A driven wheel turns on this fixed axle, which hangs from a chassis plate. Positions in mm run from the tread's middle, plus toward the plate.

- Loads: 1,500 N at 0; 25.5 N m from the stator hub.
- Stator hub: bore 20, −22 to 0, with a 6 × 6 × 18 key and a circlip.
- Bearings: bore 20, 15 to 27, held both ways; bore 17, −41.5 to −31.5, sliding against a 1.2 mm spring washer.
- Lip seal on 20 mm, 29.7 to 36.7; wet outside it.
- A 3 mm washer stops at 39. Then come a 6 to 10 mm plate (double-D hole 16.2, flats 12.1) and an M16 × 1.5 nut.
- A 7 mm cable enters at the plate end, where a 7 × 1 O-ring at 74.5 seals its jacket in the bore; its cores leave sideways between 0 and 15.
- Inner end: encoder pilot 5 mm, two M2 screws 5 off the axis, a 2 mm pin 5.5 off. Its 2.9 mm lead passes under the small bearing.
- 10,000 a year.

The plate's face is at 42, so bending there is 1,500 × 0.042 = 63 N m. The 16 mm shank, with flats 12 apart and a 7.5 bore, has a modulus of about 253 mm³ at its worst angle: 250 MPa, roughly doubled at the R0.5 shoulder. That calls for 42CrMo4, turned, hardened and ground on its seats.

A 25 mm collar from 0 to 15 stops the hub on one side and the large bearing on the other. It also leaves metal round the cores' window, 9 × 11.5 with R3 corners. The cable bore ends just short of 0, so the section under the hub's keyway stays solid.

The hub seat is 20.045 for a press fit; the small journal is 16.99 so that its bearing slides. The encoder lead gets a groove 3 wide, open at the axle's end, so the lead is laid in with its plug on. Keyway and groove have R0.2 at the floor against quench cracks.

The model, in OpenSCAD:

```openscad
// Axle.

$fn = 96;

TREAD_W = 58;
LEAD_IN = 0.5;
COVER_Z = TREAD_W / 2 + 8;
OUTER_BEARING = [20, 42, 12, 27, 6.35];  // 6004-2RS C3, locates the wheel
INNER_BEARING = [17, 35, 10, 22.8, 4.76];  // 6003-2RS C3, floats on the axle
OUTER_BEARING_Z = 15;
INNER_BEARING_Z = -41.5;
OUTER_STOP_Z = OUTER_BEARING_Z + OUTER_BEARING[2];
INNER_STOP_Z = INNER_BEARING_Z + INNER_BEARING[2];
INNER_JOURNAL_D = INNER_BEARING[0] - 0.01;  // g6: the inner ring stands still under the load, and slides
WAVE_WASHER = [17.8, 21.6, 0.3, 1.2];  // bore, outside, sheet, working height
WAVE_STOP_Z = INNER_STOP_Z + WAVE_WASHER[3];
SHAFT_CLIP = [19, 1.3, 1.2];  // DIN 471 20: groove, its width, ring
SHOULDER_Z = COVER_Z + 2;
AXLE_END_Z = COVER_Z + 41.5;
SHOULDER_BEVEL = [0.4, 1.5];  // leads the seal on: radial, axial
SHOULDER_R = 0.5;
THREAD_D = 16;
THREAD_CHAMFER = 1.2;
FLATS = 12;
BORE_D = 7.5;
BORE_Z = 2;
COLLAR_D = 25;
COLLAR_Z = 0;
HUB_SEAT_D = 20;
HUB_PRESS = 0.045;  // H6/u5, 0.028 to 0.05: at 100 C the hub has grown 0.016 more than the axle, and still grips 25.5 N m without the key
HUB_Z = -22;  // the hub's free end
RELIEF = [1.5, 0.25];  // for the grinding wheel: width, depth
WINDOW_W = 9;
WINDOW_Z = [1.5, 13];
WINDOW_R = 3;
CABLE_GROOVE = [8.6, 1.4];  // diameter, width
CABLE_RING_Z = AXLE_END_Z - 4;
GROOVE_W = 3;  // for the encoder lead
GROOVE_FLOOR = 3.8;  // from the axis
GROOVE_END_Z = -25;
FLOOR_R = 0.2;  // in keyway and groove, against cracks in the quench
KEY = [6, 6, 18];  // DIN 6885 A
KEY_DEPTHS = [3.5, 2.8];  // in the shaft, in the hub
KEY_Z = -11;
PILOT = [5, 2];  // diameter, length
END_TAP_DEPTH = 4.5;
END_DRILL_DEPTH = 5.5;
DOWEL = [2, 6, 0.4];  // ISO 8752 spring pin: diameter, length, wall
DOWEL_X = 5.5;
DOWEL_DEPTH = 4.8;
SENSOR_SCREW_D = 2;
SENSOR_SCREW_Y = 5;

end = INNER_JOURNAL_D / 2;
seat = HUB_SEAT_D / 2 + HUB_PRESS / 2;
collar = COLLAR_D / 2;
journal = OUTER_BEARING[0] / 2;
thread = THREAD_D / 2;
eps = 0.01;

// How far a wall at that angle moves over that height.
function lean(height, angle) = height * tan(angle);

// Points of an arc about a centre, from one angle to another.
function arc(centre, r, from, to, steps = 12) =
    [for (i = [0:steps]) let (a = from + (to - from) * i / steps) centre + r * [cos(a), sin(a)]];

module profile() {
    difference() {
        polygon(concat(
            [
                [0, INNER_BEARING_Z],
                [end - LEAD_IN, INNER_BEARING_Z],
                [end, INNER_BEARING_Z + LEAD_IN],
                [end, WAVE_STOP_Z],
                [seat - 0.3, WAVE_STOP_Z],
                [seat, WAVE_STOP_Z + 1],
                [seat, COLLAR_Z],
                [collar - 0.3, COLLAR_Z],
                [collar, COLLAR_Z + 0.3],
                [collar, OUTER_BEARING_Z - 0.3],
                [collar - 0.3, OUTER_BEARING_Z],
                [journal, OUTER_BEARING_Z],
                [journal, SHOULDER_Z - SHOULDER_BEVEL[1]],
                [journal - SHOULDER_BEVEL[0], SHOULDER_Z]
            ],
            arc([thread + SHOULDER_R, SHOULDER_Z + SHOULDER_R], SHOULDER_R, 270, 180),
            [
                [thread, AXLE_END_Z - THREAD_CHAMFER],  // M16 x 1.5
                [thread - THREAD_CHAMFER, AXLE_END_Z],
                [BORE_D / 2 + LEAD_IN, AXLE_END_Z],
                [BORE_D / 2, AXLE_END_Z - LEAD_IN],
                [BORE_D / 2, BORE_Z],
                [0, BORE_Z - lean(BORE_D / 2, 20)]
            ]
        ));
        // reliefs at the ground shoulders, and the circlips' grooves
        for (p = [[end, WAVE_STOP_Z - RELIEF[0]], [seat, COLLAR_Z - RELIEF[0]], [journal, OUTER_BEARING_Z]])
            translate([p[0] - RELIEF[1], p[1]])
                square([1, RELIEF[0]]);
        for (z = [OUTER_STOP_Z, HUB_Z - SHAFT_CLIP[1]])
            translate([SHAFT_CLIP[0] / 2, z])
                square([1, SHAFT_CLIP[1]]);
        translate([0, CABLE_RING_Z - CABLE_GROOVE[1] / 2])
            square([CABLE_GROOVE[0] / 2, CABLE_GROOVE[1]]);
    }
}

module flat() {
    rotate([90, 0, 0])
        linear_extrude(2 * collar, center = true)
            polygon(concat(
                arc([FLATS / 2 + SHOULDER_R, SHOULDER_Z + SHOULDER_R], SHOULDER_R, 180, 270),
                [
                    [collar, SHOULDER_Z],
                    [collar, AXLE_END_Z + eps],
                    [FLATS / 2, AXLE_END_Z + eps]
                ]
            ));
}

// A slot along x that stands on its floor, with the floor's edge rounded.
module slot(length, width) {
    hull()
        for (side = [-1, 1])
            translate([side * (length - width) / 2, 0, 0])
                rotate_extrude()
                    polygon(concat(
                        [[0, 0]],
                        arc([width / 2 - FLOOR_R, FLOOR_R], FLOOR_R, 270, 360),
                        [[width / 2, collar], [0, collar]]
                    ));
}

difference() {
    rotate_extrude()
        profile();

    for (side = [0, 1])
        mirror([side, 0, 0])
            flat();

    // the cores leave the bore here
    translate([0, 0, (WINDOW_Z[0] + WINDOW_Z[1]) / 2])
        rotate([90, 0, 90])
            linear_extrude(collar + eps)
                offset(r = WINDOW_R)
                    square([WINDOW_W - 2 * WINDOW_R, WINDOW_Z[1] - WINDOW_Z[0] - 2 * WINDOW_R], center = true);

    // DIN 6885
    translate([HUB_SEAT_D / 2 - KEY_DEPTHS[0], 0, KEY_Z])
        rotate([0, 90, 0])
            slot(KEY[2], KEY[0]);

    // takes the encoder lead under the bearing
    translate([-GROOVE_FLOOR, 0, (GROOVE_END_Z + INNER_BEARING_Z - GROOVE_W) / 2])
        rotate([0, -90, 0])
            slot(GROOVE_END_Z - INNER_BEARING_Z + GROOVE_W, GROOVE_W);

    translate([0, 0, INNER_BEARING_Z - eps]) {
        // for the encoder disc
        cylinder(d = PILOT[0], h = PILOT[1] + 0.3 + eps);
        cylinder(r1 = PILOT[0] / 2 + 0.3 + eps, r2 = PILOT[0] / 2, h = 0.3 + eps);
        for (side = [-1, 1])
            translate([0, side * SENSOR_SCREW_Y, 0]) {
                cylinder(d = SENSOR_SCREW_D, h = END_TAP_DEPTH + eps);  // M2
                cylinder(d = 1.6, h = END_DRILL_DEPTH + eps);
            }
        translate([DOWEL_X, 0, 0])
            cylinder(d = DOWEL[0], h = DOWEL_DEPTH + eps);
    }
}
```
